This housing joins a robot's elbow to its forearm's roll drive, and holds the cables between. Datum: a point on the roll axis, 200 mm above the elbow axis. Sizes in mm.

- Elbow reducer, seat 53 right: flange 183, pilot 151, sixteen M8 on 168. Motor, face 2 right: spigot 110, four M8 on 145.
- Elbow stops: struck 102 to 136 from the elbow axis, 16° and 103° above forward; pads 25 thick.
- Roll reducer, seat 154 forward: flange 138, pilot 116, twelve M5 on 127.
- Gear case, 135 forward: pilot 140, six M5 on 154.
- Roll bearing 130 × 16, ending 304 forward, floating 1. Its ring: pilot 136, eight M5 on 148.
- Cable cover 172 right; socket plate 40 left.
- Cable grommets, each half in the cover: 40 at 167.5 forward, 110 down; 16 at 141 forward, 54 down.
- Elbow reducer's grease plug: M10, from behind, level with the elbow axis, 31 right.
- Hose support: two M5, 60 apart, at 206 forward, 68 right, 75 up.
- Elbow peak 1,500 N m. Light weight matters. IP54.
- 400 a year.

Two crossing drives and a cable room in one light part call for a cored casting. At 400 a year I sand cast it in A356, send it out for T6 and then mill it.

The parting is the upright plane through the roll axis. One core forms barrel, web and cable box; a second forms the elbow's seat. The web is a box 97 mm wide with 10 mm walls, or 7.5 mm under the oval recess on its right. The barrel is 168 mm across, which leaves 19 mm round the bearing.

The elbow reducer's and motor's pilots are bored in line. At peak, each of the sixteen screws passes on 1,500 / 0.084 / 16 = 1.1 kN. The reducer flange's recess is cast solid and milled out, so that this metal feeds the drum round it.

Two windows lead cables from the box into the barrel, with an 8 mm bar between them to tie the harness to. The thick drum may still hold shrinkage voids, so the first castings are sectioned.

CAD program (CadQuery, mm):

```python
"""Elbow housing."""

import math
import cadquery as cq

X, Y, Z = cq.Vector(1, 0, 0), cq.Vector(0, 1, 0), cq.Vector(0, 0, 1)
METRIC = {4: (0.7, 3.3), 5: (0.8, 4.2), 8: (1.25, 6.8), 10: (1.5, 8.5)}  # pitch, core


def pos(x, y, z=0):
    return cq.Location(cq.Vector(x, y, z))


def rot(axis, angle):
    return cq.Location(cq.Vector(0, 0, 0), axis, angle)


HERE, FLIP = cq.Location(), rot(X, 180)


def frame(origin, z, x):
    return cq.Location(cq.Plane(cq.Vector(origin), x, z))


def polar(radius, angle):
    return radius * math.cos(math.radians(angle)), radius * math.sin(math.radians(angle))


def radial(radius, angle, z):
    """A place on a round wall, with Z pointing out."""
    return rot(Z, angle) * frame((radius, 0, z), X, Z)


def ring(diameter, count, start=0):
    return tuple(polar(diameter / 2, start + 360 * k / count) for k in range(count))


def oblong(x0, x1, y0, y1, radius=0):
    return [(x0, y0, radius), (x1, y0, radius), (x1, y1, radius), (x0, y1, radius)]


ELBOW_OFFSET = 200
ELBOW_RANGE = (-86, 160)
ALONG = frame((0, 0, 0), X, Y)  # Z along a link's X; outlines in (y, z)
SIDE = frame((0, 0, 0), -Y, X)  # Z to the robot's right; outlines in (x, z)
STOCK = 3
DRAFT = 1.5
LEAD_IN = 0.8
O_RING_DEPTH = 1.6
O_RING_ROOM = 2.8
REGISTER, JOINT_GAP = 4, 3
BIG_SPIGOT = 110
BIG_HOLES = ring(145, 4, 45)
MOTOR_SEAL_SEAT = BIG_SPIGOT + 2 * O_RING_ROOM
ELBOW_Y = -53
ELBOW_SEAT = frame((0, ELBOW_Y, -ELBOW_OFFSET), -Y, X)

# A two-stage cycloidal reducer. Z runs from the motor to the output; the case flange seats at 0.
FLANGE, PILOT, BACK, OUT, WALL = 183, 151, 24, 46, 24
FLOOR = -BACK - 3
PILOT_DEPTH = BACK - 4
MOTOR = FLOOR - WALL
RIM = OUT - REGISTER - JOINT_GAP

# Groups of screws: size, length, grip, points, and the face of the tapped piece, Z toward the heads; then the wall, if tapped right through.
CASE_BOLTS = (8, 35, 20, ring(168, 16, 11.25), ELBOW_SEAT)
MOTOR_BOLTS = (8, 25, 12, BIG_HOLES, ELBOW_SEAT * pos(0, 0, MOTOR) * FLIP)
ELBOW_FILL = ELBOW_SEAT * frame((-100.5, 0, FLOOR + 5), -X, Y)

# The end stops, in the reducer's frame. A sector on the lower arm's hub meets a urethane pad, which lies against a cast lug of the housing.
PAD_WIDE, PAD_THICK, LUG_THICK, OVERRUN = 34, 25, 30, 2  # the pads bear the drives' peak torque at about 30 MPa, and are renewed after a crash at speed
STOP_INNER, STOP_FLOOR, STOP_TOP = 102, RIM + STOCK + 1, 61
STOP_OUTER = STOP_INNER + PAD_WIDE
STOP_SECTOR = (-95, -72)
# For each end of the range: the frame whose X lies on the face that is struck, and the side on which the lug stands.
STOP_ENDS = ((rot(Z, STOP_SECTOR[1] - ELBOW_RANGE[0] + OVERRUN), 1), (rot(Z, STOP_SECTOR[0] - ELBOW_RANGE[1] - OVERRUN), -1))

MARK_D, MARK_DEPTH = 3, 2.5
MARK = ELBOW_SEAT * radial(99.3, 150, 31)
PANEL_THICK = 4
GLAND_HOLE = 40
SADDLE_SPAN = 60
BARREL_R, BARREL_BACK, BARREL_FRONT = 84, 135, 304
BARREL_BEAD = [(BARREL_R - 3, 163), (BARREL_R + 6, 166, 3), (BARREL_R + 6, 174, 3), (BARREL_R - 3, 177)]
ELBOW_DRUM = [(0, -91), (100, -91, 4), (101.5, ELBOW_Y), (99, RIM + STOCK), (0, RIM + STOCK)]
ELBOW_WEB = [(-20, -230, 10), (60, -276, 10), (299, -68, 12), (299, -20, 10), (142, -20, 10), (142, -89, 3), (56, -89, 22), (-20, -125, 10)]
WEB_ROOM = [(46, -150), (100, -227), (284, -67, 6), (284, -50), (152, -50), (152, -100, 12), (46, -100, 6)]
WEB_RIGHT = 62
WEB_LEFT = 35
ELBOW_MOTOR_FACE = 172
WEB_OVAL, WEB_OVAL_AT = oblong(-24, 24, -12, 12, 11), SIDE * pos(140, -168) * rot(Z, 41)
ELBOW_BOX_Y = 172
ELBOW_BOX = [(141, -78, 18), (194, -142, 18), (299, -50, 30), (299, 24, 30), (260, 64, 30), (141, 64, 22)]
ELBOW_BOX_ROOT = [(137, -79, 20), (193, -147, 20), (303, -52, 30), (303, 62, 14), (288, 82, 14), (137, 82, 12)]
BOX_COVER = SIDE * pos(0, 0, ELBOW_BOX_Y)
BOX_COVER_BOLTS = (5, 20, 10, ((186, 58.5), (240, 58.5), (293.5, 8), (293.5, -34), (222, -110), (146.5, -20)), BOX_COVER)
BOX_ROOF = cq.Vector(0, -ELBOW_BOX_Y - STOCK, ELBOW_BOX[-1][1] - ELBOW_BOX_ROOT[-1][1]).normalized()
SLEEVE_BOLTS = (5, 12, 3, ring(SADDLE_SPAN, 2), frame(cq.Vector(206, 0, ELBOW_BOX_ROOT[-1][1]) + BOX_ROOF * 68, BOX_ROOF.cross(X), BOX_ROOF) * rot(Z, 5), 16)
CONDUIT_ENTRY = frame((167.5, -ELBOW_BOX_Y, -110), cq.Vector(-64, 0, -53), Y)
LEAD_ENTRY, LEAD_HOLE = frame((141, -ELBOW_BOX_Y, -54), -X, Y), 16
USER_PLATE = frame((0, 40, 0), Y, X)  # outlines in (x, -z)
USER_OUTLINE = [(104, 92, 8), (262, 92, 8), (104, 230, 8)]
USER_PLATE_BOLTS = (4, 10, PANEL_THICK, ((111, 99), (238, 99), (111, 210)), USER_PLATE)
ROLL_SEAT = 154
ROLL_FLANGE = 138
ROLL_PILOT = 116
ROLL_BEARING, ROLL_FLOAT, RING_PILOT = (90, 130, 16), 1, 136  # the reducer locates axis 4; this crossed roller's one-piece outer ring floats either way
ROLL_SHOULDER_D = 120
BARREL_ROOM = [(0, -22), (85, -20), (85, 42), (66, 44), (66, ROLL_SEAT - STOCK), (55, ROLL_SEAT - STOCK), (55, 176), (75, 176, 6), (75, 278, 6), (57, 278), (57, 338), (0, 340)]  # its rear print keeps the roll drive's way in clear of the upper stop lug
TIE_BAR = 200  # between two windows from the cable box into the barrel
BARREL_WINDOWS = [oblong(TIE_BAR - 22, TIE_BAR - 4, 0, 45, 8), oblong(TIE_BAR + 4, TIE_BAR + 28, -58, 45, 8)]
ROLL_CASE_BOLTS = (5, 20, 10, ring(127, 12, 15), ALONG * pos(0, 0, ROLL_SEAT) * FLIP)
ROLL_RING_BOLTS = (5, 16, 4.5, ring(148, 8, 22.5), ALONG * pos(0, 0, BARREL_FRONT))
GEAR_CASE_BOLTS = (5, 20, 10, tuple(polar(77, a) for a in (20, 75, 130, 230, 285, 340)), ALONG * pos(0, 0, BARREL_BACK) * FLIP)


def corners(points):
    """For each corner of an outline: where its arc starts, its middle and where it ends (one point, if it is sharp)."""
    out = []
    for before, here, after in zip(points[-1:] + points[:-1], points, points[1:] + points[:1]):
        p, radius = cq.Vector(*here[:2]), here[2] if len(here) > 2 else 0
        if not radius:
            out.append((p,))
            continue
        a, b = (cq.Vector(*before[:2]) - p).normalized(), (cq.Vector(*after[:2]) - p).normalized()
        half = math.acos(max(-1, min(1, a.dot(b)))) / 2
        reach = radius / math.tan(half)
        out.append((p + a * reach, p + (a + b).normalized() * (radius / math.sin(half) - radius), p + b * reach))
    return out


def sketch(points, at=HERE):
    turns = corners(points)
    path = cq.Workplane(cq.Plane(at)).moveTo(turns[0][0].x, turns[0][0].y)
    for here, after in zip(turns, turns[1:] + turns[:1]):
        if len(here) == 3:
            path = path.threePointArc(here[1], here[2])
        if (after[0] - here[-1]).Length > 1e-5:
            path = path.lineTo(after[0].x, after[0].y)
    return path.close()


def inset(points, by):
    """An anticlockwise outline, moved inward."""
    out = []
    for before, here, after in zip(points[-1:] + points[:-1], points, points[1:] + points[:1]):
        p = cq.Vector(*here[:2])
        a, b = (p - cq.Vector(*before[:2])).normalized(), (cq.Vector(*after[:2]) - p).normalized()
        q = p + (Z.cross(a) + Z.cross(b)) * (by / (1 + a.dot(b)))
        out.append((q.x, q.y, max(here[2] - by * math.copysign(1, a.cross(b).z), 3)))
    return out


def turned(profile, at=HERE):
    return sketch(profile, at * rot(X, 90)).revolve(360, (0, 0, 0), (0, 1, 0))


def disc(diameter, z0, z1, at=HERE):
    return cq.Workplane(cq.Plane(at * pos(0, 0, z0))).circle(diameter / 2).extrude(z1 - z0)


def slab(points, z0, z1, at=HERE):
    return sketch(points, at * pos(0, 0, z0)).extrude(z1 - z0)


def lofted(*sketches):
    return cq.Workplane(obj=cq.Solid.makeLoft([s.val() for s in sketches], True))


def drafted(points, z0, z1, at=HERE, edge=0, draft=DRAFT):
    """A cast pad that narrows from z0 to z1, with its far edge rounded."""
    far = inset(points, abs(z1 - z0) * math.tan(math.radians(draft)))
    pad = lofted(sketch(points, pos(0, 0, z0)), sketch(far, pos(0, 0, z1)))
    if edge:
        pad = pad.faces(">Z" if z1 > z0 else "<Z").edges().fillet(edge)
    return cq.Workplane(obj=pad.val().moved(at))


def tapped(size, length, grip, points, at, through=0):
    pitch, core = METRIC[size]
    thread = math.ceil(through + 2.5 * pitch if through else length - grip + 2 * pitch)
    drilled = thread + math.ceil(2 * pitch)
    r = size / 2
    hole = turned([(0, 0), (r, 0), (r, -thread), (core / 2, -thread), (core / 2, -drilled),
                   (0, -drilled - core / 2 * math.tan(math.radians(20)))]).val()
    return cq.Workplane(obj=cq.Compound.makeCompound([hole.moved(at * pos(x, y)) for x, y in points]))


def seat(diameter, depth, at, lead=LEAD_IN):
    """A bored seat under the face at, with its lead-in."""
    r = diameter / 2
    return turned([(0, -depth), (r, -depth), (r, -lead), (r + lead, 0), (0, 0)], at)


def roof(at, reach=260, depth=30):
    """Gives the stock on a face (Z out of the metal) its draft both ways from the parting, which runs along Y."""
    drop = reach * math.tan(math.radians(1.2))
    return slab([(0, 0), (reach, -drop), (reach, depth), (-reach, depth), (-reach, -drop)], -reach, reach, at * rot(X, 90))


def stop_lug(turn, side):
    """One of the housing's two lugs as cast. Its draft runs from the parting."""
    outline = oblong(STOP_INNER - 32, STOP_OUTER, *sorted((side * (PAD_THICK - STOCK), side * (PAD_THICK + LUG_THICK))), 4)
    root = inset(outline, (ELBOW_Y - STOP_TOP) * math.tan(math.radians(DRAFT)))
    room = turned([(0, STOP_FLOOR - 2), (STOP_INNER, STOP_FLOOR - 2), (STOP_INNER + 1, STOP_TOP + 1), (0, STOP_TOP + 1)], ELBOW_SEAT)
    return drafted(root, ELBOW_Y, STOP_TOP, ELBOW_SEAT * turn).cut(room)


def cable_notch(entry, r):
    """Half in the cable box and half in its cover: the seat of a grommet."""
    return slab([(r, -r, r), (-8, -r), (-8, r), (r, r, r)], -20, 6, entry)


def elbow_skin():
    skin = (
        disc(2 * BARREL_R, BARREL_BACK - 6, BARREL_FRONT + 6, ALONG)
        .cut(roof(ALONG * pos(0, 0, BARREL_FRONT + 4), 100))
        .cut(roof(ALONG * pos(0, 0, BARREL_BACK - 4) * FLIP, 100))
        .union(turned(BARREL_BEAD, ALONG))
        .union(drafted(ELBOW_WEB, 0, WEB_RIGHT, SIDE, edge=7))
        .union(drafted(ELBOW_WEB, 0, -WEB_LEFT, SIDE, edge=4))
        .union(turned(ELBOW_DRUM, ELBOW_SEAT))
        .union(lofted(sketch(ELBOW_BOX_ROOT, SIDE), sketch(ELBOW_BOX, BOX_COVER * pos(0, 0, STOCK))))
    )
    for turn, side in STOP_ENDS:
        skin = skin.union(stop_lug(turn, side))
    return (
        skin.cut(drafted(WEB_OVAL, WEB_RIGHT + 1, WEB_RIGHT - 2.5, WEB_OVAL_AT, draft=30))
        .union(drafted(USER_OUTLINE, -12, STOCK, USER_PLATE))
        .cut(cable_notch(CONDUIT_ENTRY, GLAND_HOLE / 2))
        .cut(cable_notch(LEAD_ENTRY, LEAD_HOLE / 2))
    )


def elbow_cores():
    room = (
        slab(WEB_ROOM, 10 - WEB_LEFT, WEB_RIGHT - 10, SIDE)
        .cut(disc(202, -100, 20, ELBOW_SEAT))
        .union(lofted(sketch(inset(ELBOW_BOX_ROOT, 10), SIDE * pos(0, 0, 20)), sketch(inset(ELBOW_BOX, 10), SIDE * pos(0, 0, ELBOW_BOX_Y - 30))))
        .union(drafted(inset(ELBOW_BOX, 10), ELBOW_BOX_Y - 30, ELBOW_BOX_Y + 35, SIDE, draft=1.2))
        .union(slab(inset(USER_OUTLINE, 12), -92, -10, USER_PLATE))
        .union(drafted(inset(USER_OUTLINE, 12), -10, 30, USER_PLATE))
        .cut(disc(2 * BARREL_R - 2, BARREL_BACK, BARREL_FRONT, ALONG))
        .union(turned(BARREL_ROOM, ALONG))
    )
    for window in BARREL_WINDOWS:
        room = room.union(slab(window, 30, 100, SIDE))
    well, neck, bore = MOTOR - STOCK, BIG_SPIGOT / 2 - STOCK, PILOT / 2 - STOCK  # the flange's recess is cast solid, to feed the drum
    return room, turned([(0, -125), (90, -125), (92, -91), (90, well, 3), (neck, well), (neck, FLOOR), (bore, FLOOR, 4), (bore, RIM + STOCK),
                         (bore - 2, RIM + 35), (0, RIM + 38)], ELBOW_SEAT)


back, front = ALONG * pos(0, 0, BARREL_BACK) * FLIP, ALONG * pos(0, 0, BARREL_FRONT)
housing = elbow_skin()
for core in elbow_cores():
    housing = housing.cut(core)
housing = (
    housing.cut(disc(2 * STOP_INNER - 2, RIM, RIM + 10, ELBOW_SEAT))
    .cut(disc(ELBOW_MOTOR_FACE, MOTOR - 10, MOTOR, ELBOW_SEAT))
)

# What a housing has for a cycloidal reducer and its motor: recess, two pilots in line, the seat of the motor's O-ring, two bolt circles.
housing = (
    housing.cut(disc(FLANGE + 2, 0, RIM + 1, ELBOW_SEAT))
    .cut(seat(PILOT, PILOT_DEPTH, ELBOW_SEAT))
    .cut(disc(BIG_SPIGOT, MOTOR - 1, FLOOR + 1, ELBOW_SEAT))
    .cut(disc(MOTOR_SEAL_SEAT, MOTOR - 1, MOTOR + O_RING_DEPTH, ELBOW_SEAT))
    .cut(tapped(*CASE_BOLTS))
    .cut(tapped(*MOTOR_BOLTS))
)

for face in (back, front):
    housing = housing.cut(disc(2 * BARREL_R + 4, 0, 10, face))
housing = (
    housing.cut(disc(ROLL_FLANGE + 2, BARREL_BACK, ROLL_SEAT, ALONG))
    .cut(disc(ROLL_PILOT, ROLL_SEAT, ROLL_SEAT + 24, ALONG))
    .cut(disc(RING_PILOT, -2.5, 0, front))
    .cut(seat(ROLL_BEARING[1], ROLL_BEARING[2] + ROLL_FLOAT - 2.5, front * pos(0, 0, -2.5)))
    .cut(disc(ROLL_SHOULDER_D, -28, 0, front))
    .cut(slab(inset(ELBOW_BOX, -10), 0, 10, BOX_COVER))
    .cut(slab(inset(USER_OUTLINE, -1), 0, 10, USER_PLATE))
)

for turn, side in STOP_ENDS:
    pad = oblong(STOP_INNER - 8, STOP_OUTER + 8, *sorted((side * 10, side * PAD_THICK)))
    housing = housing.cut(slab(pad, STOP_FLOOR, STOP_TOP + 1, ELBOW_SEAT * turn))
for turn, side in STOP_ENDS:
    screw = frame((STOP_INNER + PAD_WIDE / 2 - 1, side * PAD_THICK, (STOP_FLOOR + STOP_TOP + 1) / 2), Y * -side, X)
    housing = housing.cut(tapped(5, 12, 3, ((0, 0),), ELBOW_SEAT * turn * screw))

housing = housing.cut(turned([(0, 1), (MARK_D / 2, 1), (MARK_D / 2, -MARK_DEPTH), (0, -MARK_DEPTH - 0.3 * MARK_D)], MARK))
for bolts in (ROLL_CASE_BOLTS, ROLL_RING_BOLTS, GEAR_CASE_BOLTS, BOX_COVER_BOLTS, USER_PLATE_BOLTS, SLEEVE_BOLTS):
    housing = housing.cut(tapped(*bolts))

# grease port, M10
housing = housing.cut(disc(METRIC[10][1], -34, 0, ELBOW_FILL)).cut(disc(10, -13, 2, ELBOW_FILL))

result = housing
```
